The part is the hub of a 150 mm drive wheel: bearings inside, a cast polyurethane tread outside, and a ring gear on its front face that drives it.

Measured from that front face, going back:
- Two bearings 85 × 110 × 13, at 3 to 16 and 30 to 43. Their outer rings turn with the hub. A spacer of 91 mm outside keeps the inner rings apart.
- Ring gear: a 109.9 mm pilot enters 3 mm. Eight M4 screws reach 8 mm in, on a 118 mm circle. Two 4 mm dowels stand on the same circle, at 22.5° from a screw and opposite.
- Tread: needs at least 10 mm of thickness and support back to 54 mm.

Loads: 3.0 kN radial, 0.9 kN sideways at the floor, 54 N m peak. The tread must not creep or peel. We build 600 a year.

The screw circle and the bearings leave a narrow ring to work with. An outside of 126 mm gives an 8 mm wall over the bearings, puts the M4 threads in its middle and leaves 12 mm for the tread. C45 tube, turned, is stiff enough to keep the seats round.

Because the outer rings turn under the load, they would creep in a loose seat. Both seats are therefore 109.985 mm, a light press. Between them a 14 mm wide shoulder at 103 mm sets the bearings' distance and clears the spacer.

The tread is bonded to the blasted and primed outside. Peak torque asks little of the bond: 857 N over 21,000 mm² is 0.04 MPa. Four grooves, 4 mm wide and 1 mm deep, also key it against side force. The first starts 15 mm from the front, behind the ends of the 10 mm deep threads. The dowel holes are reamed 0.02 mm under size to grip.

The model, in CadQuery:

```python
"""Wheel core."""

from math import radians, tan
import cadquery as cq

SEAT = 0.015  # a turning outer bearing ring's seat is so much tight (M7); a ring that floats or stands still has so much play
PIN_GRIP = 0.02  # off the hole that holds an m6 dowel
EDGE = 0.5  # lead-in chamfer on every outer corner
MOUTH = 0.3  # chamfer of tapped and reamed holes
DRILL_POINT = 140
PITCH = {4: 0.7}  # ISO 261; coarse
B6817 = (85, 110, 13)
X_CORE = -33
X_TREAD_END = 21
CORE_D = 126
CONE_CIRCLE = 118
CONE_SCREW, WHEEL_DOWEL = 4, (4, 10)
X_BEARINGS = (-30, -3)
X_FRONT = X_BEARINGS[0]
OUTER_SHOULDER = 103
X_CORE_GROOVES, CORE_GROOVE_W, CORE_GROOVE_D = (-16, -6, 4, 14), 4, CORE_D - 2  # the tread keys into them


def hole_shape(d, depth, drill_d, drill_depth):
    """One hole, from its face at z = 0: chamfer, barrel and drill point."""
    r, drill_r = d / 2, drill_d / 2
    return (
        cq.Workplane("XZ")
        .polyline([
            (0, 0),
            (r + MOUTH, 0),
            (r, MOUTH),
            (r, depth),
            (drill_r, depth),
            (drill_r, drill_depth),
            (0, drill_depth + drill_r / tan(radians(DRILL_POINT / 2))),
        ])
        .close()
        .revolve(360, (0, 0, 0), (0, 1, 0))
    )


length = X_TREAD_END - X_CORE
outer_r = CORE_D / 2
seat_r = (B6817[1] - SEAT) / 2
shoulder_r = OUTER_SHOULDER / 2
shoulder_low = X_FRONT + B6817[2] - X_CORE
shoulder_high = X_BEARINGS[1] - X_CORE

core = (
    cq.Workplane("XZ")
    .polyline([
        (outer_r - EDGE, 0),
        (outer_r, EDGE),
        (outer_r, length - EDGE),
        (outer_r - EDGE, length),
        (seat_r + EDGE, length),
        (seat_r, length - EDGE),
        (seat_r, shoulder_high),
        (shoulder_r + EDGE, shoulder_high),
        (shoulder_r, shoulder_high - EDGE),
        (shoulder_r, shoulder_low + EDGE),
        (shoulder_r + EDGE, shoulder_low),
        (seat_r, shoulder_low),
        (seat_r, EDGE),
        (seat_r + EDGE, 0),
    ])
    .close()
    .revolve(360, (0, 0, 0), (0, 1, 0))
)

for x in X_CORE_GROOVES:
    groove = (
        cq.Workplane("XY", origin=(0, 0, x - CORE_GROOVE_W / 2 - X_CORE))
        .circle(CORE_GROOVE_D / 2 + 3)
        .circle(CORE_GROOVE_D / 2)
        .extrude(CORE_GROOVE_W)
    )
    core = core.cut(groove)

pitch = PITCH[CONE_SCREW]
screw_hole = hole_shape(CONE_SCREW, 10, round(CONE_SCREW - pitch, 1), 10 + 1.6 * pitch)
dowel_d = WHEEL_DOWEL[0] - PIN_GRIP
dowel_hole = hole_shape(dowel_d, 6.5, round(dowel_d - 0.2, 1), 6.5 + 0.6)

core = core.cut(
    cq.Workplane("XY").polarArray(CONE_CIRCLE / 2, 0, 360, 8).eachpoint(screw_hole.val())
)
core = core.cut(
    cq.Workplane("XY").polarArray(CONE_CIRCLE / 2, 22.5, 360, 2).eachpoint(dowel_hole.val())
)

result = core
```
